- Job: clamp a disc of wire cloth in the end of a threaded aluminium stud, so that dirt stays out of a vacuum line.
- Datum: the stud's end face. A 7 mm H7 hole goes 3.5 mm deep, to a flat step round a 6 mm air way.
- The disc is 6.8 mm across and 0.5 mm thick, and lies on the step.
- Nothing may stand above the end face.
- Leave an opening of at least 5 mm for air.
- Vacuum of 0.6 bar pulls the disc outward; a clogged disc must stay put.
- -20 to 90 °C, damp air and oil mist.
- 20,000 a year, fitted without sorting which end is up.

A clogged disc pushes outward with 0.06 MPa × 38.5 mm² = 2.3 N, so a press fit is enough and no thread or glue is needed. The rim is 7.05 mm across for the 7 mm hole. At 90 °C the aluminium outgrows the steel by only 0.003 mm, so the grip remains.

It is 3 mm long, which with the 0.5 mm disc fills the seat flush. The 5.7 mm bore leaves a wall of about 0.7 mm and covers the edge of the 6 mm air way, so the cloth is clamped on a band 0.4 mm wide. Both ends have a 15° lead, 0.4 mm long; either can go in first, and the end face still spans the disc.

Stainless 303 stands damp air and cuts freely, which suits a small ring turned from bar.

The part in build123d (millimetres):

```python
"""Filter rim. z = 0 is the end that lies on the disc, 3 mm below the stud's end face."""

from math import radians, tan
from build123d import *

FILTER_D = 7
FILTER_BORE = 5.7
FILTER_H = 3
FILTER_PRESS = 0.05
FILTER_LEAD = 0.4
FILTER_LEAD_ANGLE = 15

outer, lead = (FILTER_D + FILTER_PRESS) / 2, FILTER_LEAD * tan(radians(FILTER_LEAD_ANGLE))
with BuildPart() as rim:
    with BuildSketch(Plane.XZ):  # a lead-in at both ends, so that it goes in either way up
        Polygon((FILTER_BORE / 2, 0), (outer - lead, 0), (outer, FILTER_LEAD), (outer, FILTER_H - FILTER_LEAD), (outer - lead, FILTER_H), (FILTER_BORE / 2, FILTER_H), align=None)
    revolve(axis=Axis.Z)

result = rim.part
```
